You have the top guard of a palm-size indoor quadcopter. It keeps walls and flat palms off the propellers, closes the body and carries the power button. Origin: middle of the craft, table at z 0, nose to -y.

- Propellers: 39 mm, at x, y ±32.5; blades z 25.8 to 28.8, hubs to 29.7.
- Frame: 1.4 mm tapping screws rise 3.8 mm past faces at z 25.5, at (±48.4, ±48.4) and (±8.1, ±49.5). Pegs 1.2 x 1.5 mm stand at (±52.9, ±13, 25.5). The frame reaches ±53.7.
- Tub to close: rim z 29, 24 mm wide outside, 21.6 inside, y ±53.6, hollowed to 21 mm radius round each rotor.
- Camera bezel: face 9.2 mm wide at z 21, 8.6 at z 31.6; box behind it to y -47.6, top z 32.3.
- Switch: top at (0, 0.5, 30.5), travel 0.15; its board's face is z 28.

A finger presses with 20 N. Stay inside 125 x 125 mm and z 40. We need 200,000 a year.

The cage has to be light, open to air and stiff at the rim, so it is a grille with a 14 mm wall, injection moulded in ABS. The tool opens up and down, and four slides form the wall windows. Wall and top are 1.1 mm thick.

Each guard ring is 42 mm across inside, 1.5 mm outside the blade tip in plan. Nine spokes 1 mm wide join it to a small centre ring. A fingertip still passes between them at the rim; flat things don't.

Bosses come down to z 25.5, with pilot holes for the screws. The peg holes are 1.4 mm, so the pegs locate with 0.1 mm of play a side. Four tabs reach 1.5 mm into the tub.

The button is a round tongue, 8.2 mm across, on a 3 mm neck. Its pin ends 0.1 mm above the switch and nearly under the finger, so a hard push passes the neck by. Two posts reaching down to the board keep that 0.1 mm.

The part in FreeCAD (millimetres):

```python
"""Cage."""

import math
import FreeCAD as App
import Part
from FreeCAD import Vector

SIDE = 110
HEIGHT = 35
CORNER_R = 16
ARCH_R = 950
DRAFT = 1
FINE_DRAFT = 0.6
GAP = 0.15  # between moulded pieces
WALL = 1.1
WALL_H = 14
PLATE = 1.1
RAIL_W = 1.5
RAIL_EDGE_R = 0.5
TOP_RAIL_H = 1.8
LOW_RAIL_H = 1.2
WINDOW_R = 1.2
WINDOW_END = 46.5
SIDE_POST_Y = 13.5
SIDE_POST_W = 7
ROTOR = 32.5  # each rotor axis from the middle, in x and in y
GUARD_R = 21
GUARD_W = 1.3
EYE_R = 4
EYE_W = 1
SPOKES = 9
SPOKE_W = 1
SPOKE_DROP = 0.06
DIAMOND_Y = 10.5
SPINE_W = 24
SEAM_Z = 29
TAB_Y = 43
TAB_H = 1.5
RIB = 1.2
BUTTON_R = 4.1
BUTTON_SLOT = 0.6
BUTTON_NECK = 3
BUTTON_ROOT_Y = -5.2
SIGN_R = 2.3
SIGN_W = 0.5
SIGN_DEPTH = 0.15
PUSHER_D = 1.6
SWITCH_Y = 0.5  # under the finger, so that a firm push passes the neck by
GAUGE_POST = (2.4, 5.6)
BOSS_D = 3
BOSS_Z = 25.5
CORNER_BOSS = 48.4
SIDE_BOSS = (52.9, 13)
SIDE_BOSS_D = 3.3
SPINE_BOSS = (8.1, 49.5)
PEG_D = 1.2
PEG_PLAY = 0.2
SHELL_SCREW_L = 5
PILOT_D = 1.1
TUB_WALL = 1.2
TUB_END = 53.6
LENS_Z = 27
BEZEL_TOP_W = 8.6
BEZEL_LOW_W = 9.2
BEZEL_TOP_Z = 31.6
BEZEL_BOX = 10.6
BEZEL_DEPTH = 6
CAMERA_PLAY = 0.1  # on each side of camera and bezel
BOARD_T = 0.8
BOARD_Z = 27.2
SWITCH_H = 2.5
SWITCH_PLAY = 0.1
HALF = SIDE / 2
SPINE = SPINE_W / 2
TUB_IN = SPINE - TUB_WALL
BOARD_TOP = BOARD_Z + BOARD_T
QUARTERS = [(1, -1), (1, 1), (-1, 1), (-1, -1)]
ORIGIN = Vector(0, 0, 0)
X = Vector(1, 0, 0)
Y = Vector(0, 1, 0)
Z = Vector(0, 0, 1)


def lean(height, angle=DRAFT):
    return height * math.tan(math.radians(angle))


def arch_z(x, drop=0):
    return HEIGHT - ARCH_R + math.sqrt((ARCH_R - drop) ** 2 - x * x)


def four(x, y):
    return [(sx * x, sy * y) for sx, sy in QUARTERS]


def line(a, b):
    return Part.LineSegment(a, b).toShape()


def arc(a, b, c):
    return Part.Arc(a, b, c).toShape()


def drafted_round(r, at, z, height, angle=FINE_DRAFT):
    """A round post or hole that narrows away from z; a negative height runs down."""
    end_r = r - lean(abs(height), angle)
    if height < 0:
        return Part.makeCone(end_r, r, -height, Vector(at[0], at[1], z + height))
    return Part.makeCone(r, end_r, height, Vector(at[0], at[1], z))


def drafted_block(width, length, at, z, height, angle=FINE_DRAFT):
    """A rectangular block that narrows away from z; a negative height runs down."""
    wires = []
    for level, inset in ((z, 0), (z + height, lean(abs(height), angle))):
        w, h = width / 2 - inset, length / 2 - inset
        corners = [Vector(at[0] + sx * w, at[1] + sy * h, level) for sx, sy in QUARTERS]
        wires.append(Part.makePolygon(corners + corners[:1]))
    return Part.makeLoft(wires, True, True)


def under_arch(drop):
    """All that lies lower than the arch by this drop."""
    left, middle, right = [Vector(x, -SIDE, arch_z(x, drop)) for x in (-SIDE, 0, SIDE)]
    low_right, low_left = Vector(SIDE, -SIDE, -HEIGHT), Vector(-SIDE, -SIDE, -HEIGHT)
    outline = Part.Wire([
        arc(left, middle, right),
        line(right, low_right),
        line(low_right, low_left),
        line(low_left, left),
    ])
    return Part.Face(outline).extrude(Vector(0, 2 * SIDE, 0))


def rounded_square(half, r, z):
    flat = half - r
    middle = flat + r * math.sqrt(0.5)
    up = Vector(0, 0, z)
    edges = []
    for u, v in ((X, Y), (Y, -X), (-X, -Y), (-Y, X)):
        start = up + u * half - v * flat
        bend = up + u * half + v * flat
        end = up + u * flat + v * half
        edges += [line(start, bend), arc(bend, up + (u + v) * middle, end)]
    return Part.Wire(edges)


def skin(inset):
    """The rounded square of the wall, with its draft."""
    low = arch_z(HALF, WALL_H) - 1
    top = HEIGHT + 1
    more = inset + lean(top - low)
    return Part.makeLoft([
        rounded_square(HALF - inset, CORNER_R - inset, low),
        rounded_square(HALF - more, CORNER_R - more, top),
    ], True, True)


def wall_windows():
    """What the slides form: the front's two windows, and the right side's three."""
    places = (SPINE, ROTOR, WINDOW_END)
    top = [Vector(x, -WINDOW_END - 3, arch_z(x, TOP_RAIL_H)) for x in places]
    low = [Vector(x, -WINDOW_END - 3, arch_z(x, WALL_H - LOW_RAIL_H)) for x in places]
    outline = Part.Wire([arc(*top), line(top[2], low[2]), arc(*reversed(low)), line(low[0], top[0])])
    pane = Part.Face(outline).extrude(Vector(0, -HALF / 2, 0))
    pane = pane.makeFillet(WINDOW_R, [e for e in pane.Edges if e.BoundBox.YLength > 1])
    front = [pane, pane.mirror(ORIGIN, X)]

    top, low = arch_z(HALF, TOP_RAIL_H), arch_z(HALF, WALL_H - LOW_RAIL_H)
    start = SIDE_POST_Y + SIDE_POST_W / 2
    middle = SIDE_POST_Y - SIDE_POST_W / 2
    side = []
    for y0, y1 in ((-WINDOW_END, -start), (-middle, middle), (start, WINDOW_END)):
        pane = Part.makeBox(HALF / 2, y1 - y0, top - low, Vector(WINDOW_END + 3, y0, low))
        side.append(pane.makeFillet(WINDOW_R, [e for e in pane.Edges if e.BoundBox.XLength > 1]))
    return front, side


def bezel_outline(more, y):
    low = arch_z(0, WALL_H) - 10 * more
    corners = [
        Vector(-BEZEL_LOW_W / 2 - more, y, low),
        Vector(BEZEL_LOW_W / 2 + more, y, low),
        Vector(BEZEL_TOP_W / 2 + more, y, BEZEL_TOP_Z + more),
        Vector(-BEZEL_TOP_W / 2 - more, y, BEZEL_TOP_Z + more),
    ]
    return Part.Face(Part.makePolygon(corners + corners[:1]))


def rib_section(width, origin, across, up):
    """Round on top, with the middle of the round at the origin and drafted flanks below."""
    foot = width / 2 + lean(PLATE, 4)
    left, right = origin - across * (width / 2), origin + across * (width / 2)
    low_left = origin - across * foot - up * PLATE
    low_right = origin + across * foot - up * PLATE
    return Part.Face(Part.Wire([
        arc(left, origin + up * (width / 2), right),
        line(right, low_right),
        line(low_right, low_left),
        line(low_left, left),
    ]))


def grille_rib(a, b, drop=SPOKE_DROP):
    """A rib from a to b, with its ends so far under the arch."""
    start, end = [Vector(x, y, arch_z(x, drop + SPOKE_W / 2)) for x, y in (a, b)]
    way = end - start
    across = Z.cross(way)
    across.normalize()
    up = way.cross(across)
    up.normalize()
    return rib_section(SPOKE_W, start, across, up).extrude(way)


def lattice():
    """Eyes and spokes of the two guards on the right, and the diamond between them."""
    eye = rib_section(EYE_W, Vector(EYE_R + EYE_W / 2, 0, -EYE_W / 2), X, Z).revolve(ORIGIN, Z, 360)
    slope = math.degrees(math.asin(ROTOR / ARCH_R))
    ribs = []
    for end in (-1, 1):
        place = App.Placement(Vector(ROTOR, end * ROTOR, arch_z(ROTOR)), App.Rotation(Y, slope))
        ribs.append(eye.transformed(place.toMatrix()))
    inner, outer = EYE_R + EYE_W / 2, GUARD_R + GUARD_W / 3
    ribs.append(grille_rib((ROTOR, inner - ROTOR), (ROTOR, ROTOR - inner), SPOKE_DROP / 2))
    for end in (-1, 1):
        for k in range(1, SPOKES):
            angle = math.radians(90 + k * 360 / SPOKES)
            ribs.append(grille_rib(*[(ROTOR + r * math.cos(angle), end * (ROTOR - r * math.sin(angle))) for r in (inner, outer)]))
    tips = (SPINE - SPOKE_W / 2, HALF - RAIL_W + SPOKE_W / 2)
    ribs += [grille_rib((x, 0), (ROTOR + math.copysign(0.1, x - ROTOR), 0), 0.75 * SPOKE_DROP) for x in tips]
    ribs += [grille_rib((x, end * SPOKE_W / 3), (ROTOR + math.copysign(0.2, x - ROTOR), end * DIAMOND_Y), 1.25 * SPOKE_DROP) for x in tips for end in (-1, 1)]
    return ribs


def boss_outline(at, z, r, heading, reach):
    """A round boss that is run out flat-sided toward the wall that it joins."""
    middle = Vector(at[0], at[1], z)
    angle = math.radians(heading)
    u = Vector(math.cos(angle), math.sin(angle), 0)
    v = Vector(-math.sin(angle), math.cos(angle), 0)
    a, b = middle + u * reach - v * r, middle - v * r
    c, d = middle + v * r, middle + u * reach + v * r
    return Part.Wire([line(a, b), arc(b, middle - u * r, c), line(c, d), line(d, a)])


def scallops(z, height, more):
    """Room for the four propellers in the sides of the spine; it widens away from z."""
    right = [drafted_round(GUARD_R + more, (ROTOR, y), z, height, -FINE_DRAFT) for y in (-ROTOR, ROTOR)]
    return right + [room.rotated(ORIGIN, Z, 180) for room in right]


def button_gap(z):
    """The slot round the button, open at its neck."""
    a = BUTTON_NECK / 2
    b = a + BUTTON_SLOT
    outer_r = BUTTON_R + BUTTON_SLOT
    outer_y = -math.sqrt(outer_r ** 2 - b ** 2)
    inner_y = -math.sqrt(BUTTON_R ** 2 - a ** 2)
    root = BUTTON_ROOT_Y + BUTTON_SLOT / 2
    return Part.Face(Part.Wire([
        arc(Vector(b, outer_y, z), Vector(0, outer_r, z), Vector(-b, outer_y, z)),
        line(Vector(-b, outer_y, z), Vector(-b, root, z)),
        arc(Vector(-b, root, z), Vector(-(a + b) / 2, BUTTON_ROOT_Y, z), Vector(-a, root, z)),
        line(Vector(-a, root, z), Vector(-a, inner_y, z)),
        arc(Vector(-a, inner_y, z), Vector(0, BUTTON_R, z), Vector(a, inner_y, z)),
        line(Vector(a, inner_y, z), Vector(a, root, z)),
        arc(Vector(a, root, z), Vector((a + b) / 2, BUTTON_ROOT_Y, z), Vector(b, root, z)),
        line(Vector(b, root, z), Vector(b, outer_y, z)),
    ]))


def power_sign(z):
    """The open ring and the bar of the sign."""
    w = SIGN_W / 2

    def polar(r, degrees, along=0):
        c, s = math.cos(math.radians(degrees)), math.sin(math.radians(degrees))
        return Vector(r * c - along * s, r * s + along * c, z)

    ring = Part.Wire([
        arc(polar(SIGN_R + w, -50), polar(SIGN_R + w, 90), polar(SIGN_R + w, 230)),
        arc(polar(SIGN_R + w, 230), polar(SIGN_R, 230, w), polar(SIGN_R - w, 230)),
        arc(polar(SIGN_R - w, 230), polar(SIGN_R - w, 90), polar(SIGN_R - w, -50)),
        arc(polar(SIGN_R - w, -50), polar(SIGN_R, -50, -w), polar(SIGN_R + w, -50)),
    ])
    top = -SIGN_R / 2 + 1.5 * SIGN_R / 2 - w
    low = -SIGN_R / 2 - 1.5 * SIGN_R / 2 + w
    bar = Part.Wire([
        line(Vector(w, low, z), Vector(w, top, z)),
        arc(Vector(w, top, z), Vector(0, top + w, z), Vector(-w, top, z)),
        line(Vector(-w, top, z), Vector(-w, low, z)),
        arc(Vector(-w, low, z), Vector(0, low - w, z), Vector(w, low, z)),
    ])
    return [Part.Face(ring), Part.Face(bar)]


def make_cage():
    blank = skin(0).common(under_arch(0))
    if blank.ShapeType != "Solid":
        blank = blank.Solids[0]
    top_face = max(blank.Faces, key=lambda f: f.CenterOfMass.z)
    blank = blank.makeFillet(RAIL_EDGE_R, top_face.Edges)

    # Openings of the grille
    field = Part.makeBox(HALF - RAIL_W - SPINE, SIDE - 2 * RAIL_W, HEIGHT, Vector(SPINE, RAIL_W - HALF, SEAM_Z))
    corner = 2 * (HALF - ROTOR)
    for s in (-1, 1):
        field = field.cut(Part.makeCylinder(GUARD_R + GUARD_W, HEIGHT, Vector(ROTOR, s * ROTOR, SEAM_Z)))
        field = field.cut(Part.makeBox(corner, corner, HEIGHT, Vector(ROTOR, s * HALF - corner / 2, SEAM_Z)))
        field = field.cut(Part.makeCylinder(SIDE_BOSS_D / 2 + 0.1, HEIGHT, Vector(SIDE_BOSS[0], s * SIDE_BOSS[1], SEAM_Z)))
    openings = [part.makeFillet(0.3, [e for e in part.Edges if e.BoundBox.ZLength > 1]) for part in field.Solids]
    openings += [part.rotated(ORIGIN, Z, 180) for part in openings]
    for sx, sy in QUARTERS:
        middle = Vector(sx * ROTOR, sy * ROTOR, SEAM_Z)
        room = Part.makeCylinder(GUARD_R, HEIGHT, middle)
        room.rotate(middle, Z, math.degrees(math.atan2(sy, sx)))
        boss = Part.makeCylinder(BOSS_D / 2 + 0.1, HEIGHT, Vector(sx * CORNER_BOSS, sy * CORNER_BOSS, SEAM_Z))
        openings.append(room.cut(boss))
    blank = blank.cut(openings)

    plate_z = HEIGHT - PLATE / 2
    skirt = drafted_block(SPINE_W - 0.1, SIDE - WALL - 0.4, (0, 0), plate_z, SEAM_Z - plate_z)
    skirt = skirt.cut(scallops(HEIGHT, SEAM_Z - HEIGHT, 0.05))
    inside = drafted_block(2 * TUB_IN + 0.1, SIDE, (0, 0), SEAM_Z, HEIGHT - SEAM_Z)
    skirt = skirt.cut(inside.cut(scallops(SEAM_Z, HEIGHT - SEAM_Z, WALL)))

    cage = blank.fuse([copy for rib in lattice() for copy in (rib, rib.rotated(ORIGIN, Z, 180))])
    cage = cage.cut(skin(WALL).common(under_arch(PLATE)))
    cage = cage.cut(under_arch(WALL_H))
    front, side = wall_windows()
    windows = front + side
    cage = cage.cut(windows + [window.rotated(ORIGIN, Z, 180) for window in windows])
    cage = cage.cut(bezel_outline(GAP, 2 * WALL - HALF).extrude(Vector(0, -3 * WALL, 0)))
    cage = cage.fuse(skirt.Solids)

    # Bosses behind the posts and under the spine
    bosses = []
    for sx, sy in QUARTERS:
        for (x, y), d, heading, reach in (((CORNER_BOSS, CORNER_BOSS), BOSS_D, math.degrees(math.atan2(sy, sx)), 2), (SIDE_BOSS, SIDE_BOSS_D, 90 - 90 * sx, 1.75)):
            top = arch_z(x, PLATE / 2)
            r = (d + 0.1) / 2
            inset = lean(top - BOSS_Z, FINE_DRAFT)
            at = (sx * x, sy * y)
            bosses.append(Part.makeLoft([
                boss_outline(at, top, r, heading, reach),
                boss_outline(at, BOSS_Z, r - inset, heading, reach - inset),
            ], True, True))
    bosses += [drafted_round(BOSS_D / 2 + 0.1, at, plate_z, BOSS_Z - plate_z) for at in four(*SPINE_BOSS)]
    cage = cage.fuse(bosses)
    holes = [drafted_round(PILOT_D / 2 + 0.02, at, BOSS_Z, SHELL_SCREW_L) for at in four(CORNER_BOSS, CORNER_BOSS) + four(*SPINE_BOSS)]
    peg_depth = arch_z(SIDE_BOSS[0], 1.5 * PLATE) - BOSS_Z
    holes += [drafted_round((PEG_D + PEG_PLAY) / 2, at, BOSS_Z, peg_depth) for at in four(*SIDE_BOSS)]
    cage = cage.cut(holes)

    # Tabs that locate the spine in the tub, and the rib over the bezel
    cage = cage.fuse([drafted_block(1.2, 3, at, plate_z, SEAM_Z - TAB_H - plate_z) for at in four(TUB_IN - 0.6, TAB_Y)])
    cage = cage.fuse([drafted_block(0.8, 2.8, at, SEAM_Z, plate_z - SEAM_Z, -FINE_DRAFT) for at in four(TUB_IN, TAB_Y)])
    cage = cage.fuse(Part.makeBox(
        BEZEL_TOP_W, RIB, plate_z - LENS_Z - BEZEL_BOX / 2,
        Vector(-BEZEL_TOP_W / 2, BEZEL_DEPTH / 2 - TUB_END - RIB / 2, LENS_Z + BEZEL_BOX / 2 + CAMERA_PLAY)))

    # Power button: a tongue of the spine, with its pusher and its sunk sign
    cage = cage.cut(button_gap(HEIGHT - 2 * PLATE).extrude(Vector(0, 0, 3 * PLATE)))
    cage = cage.cut([face.extrude(Vector(0, 0, PLATE)) for face in power_sign(HEIGHT - SIGN_DEPTH)])
    pusher = drafted_round(PUSHER_D / 2, (0, SWITCH_Y), plate_z, BOARD_TOP + SWITCH_H + SWITCH_PLAY - plate_z, DRAFT)
    # Two posts stand on the board beside the switch: they keep the pusher's play
    posts = [drafted_round(PUSHER_D / 2, (s * GAUGE_POST[0], GAUGE_POST[1]), plate_z, BOARD_TOP - plate_z, DRAFT) for s in (-1, 1)]
    return cage.fuse([pusher] + posts).removeSplitter()


result = make_cage()
Part.show(result)
```
